- Wetted end of the piston in a dosing pump. It seals against the cylinder while it pushes liquid out and draws it in.
- Cylinder: honed glass, 20 mm bore.
- Datum: end face of the steel core that drives the part, positive away from the liquid.
- Core: plain nose 14.6 mm across from 0 to 3.2 mm, M16 x 1 from 3.7 to 7.2 mm, then a 14 mm hub. No liquid may reach it.
- A bought O-ring, 14 x 2.5, may sit round the nose if it stays dry.
- Loads: 1 bar on the wet face, which is 31 N. The drive allows about 11 N for seal drag.
- Motion: strokes of up to 31.8 mm at about 2 mm/s, ten each way for the largest dose.
- Water, ethanol, dilute acids and alkalis, solvents; 10 to 30 °C.
- 1,500 a year.

Only the liquid's side has to resist the reagents, so the part is a closed cup over the steel core. PTFE suits them all and slides on glass with little drag, but it creeps and would lose its grip. The dry O-ring behind the lip supplies the lasting pressure.

That ring sits in an 18.8 mm groove round the 14.6 mm nose. The 2.1 mm gap squeezes its 2.5 mm cord by 16%. The wall outside it is only about 0.6 mm at the lip, thin enough to be pressed outward. The lip is 20.08 mm across with a 1 mm land, short to limit drag; the 11 N is still to be tested.

The rest of the body is 19.8 mm. PTFE grows by about 0.6% from 10 to 30 °C, here 0.12 mm, which the 0.2 mm of clearance takes up.

The 2 mm floor rests on the core's nose, so the 31 N goes straight into steel. The M16 thread, engaged for 3.3 mm, only pulls the cup back. All of it is round, so it is turned.

The model, in OpenSCAD:

```openscad
// Piston. z = 0 is its wet face, and z rises away from the liquid;
// the brief's datum, the end face of the core, lies at z = 2.

$fn = 96;

GLASS_BORE = 20;
PISTON_D = 19.8;
PISTON_H = 9;
PISTON_FLOOR = 2;
LIP_D = GLASS_BORE + 0.08;
LIP_W = 1;
PISTON_GROOVE = [18.8, 3.4];
LIP_Z = PISTON_FLOOR + PISTON_GROOVE[1] / 2;
CORE_M = [16, 1];
eps = 0.01;

// A pin along z, d across, from start up to end.
module peg(d, start, end) {
    translate([0, 0, start])
        cylinder(d = d, h = end - start);
}

// An outline of [r, z] turned about z.
module spun(outline) {
    rotate_extrude()
        polygon(concat(
            [[0, outline[0][1]]],
            outline,
            [[0, outline[len(outline) - 1][1]]]
        ));
}

PISTON = [
    [PISTON_D / 2 - 0.4, 0],
    [PISTON_D / 2, 0.8],
    [PISTON_D / 2, LIP_Z - LIP_W / 2],
    [LIP_D / 2, LIP_Z - LIP_W / 2],
    [LIP_D / 2, LIP_Z + LIP_W / 2],
    [PISTON_D / 2, LIP_Z + LIP_W],
    [PISTON_D / 2, PISTON_H - 2.5],
    [PISTON_D / 2 - 0.6, PISTON_H]
];
PISTON_TAP = PISTON_FLOOR + 1.5;

module piston() {
    bore = PISTON_GROOVE[0];
    width = PISTON_GROOVE[1];
    difference() {
        spun(PISTON);
        peg(bore, PISTON_FLOOR, PISTON_FLOOR + width);
        peg(CORE_M[0], PISTON_TAP, PISTON_H + eps);
    }
}

piston();
```
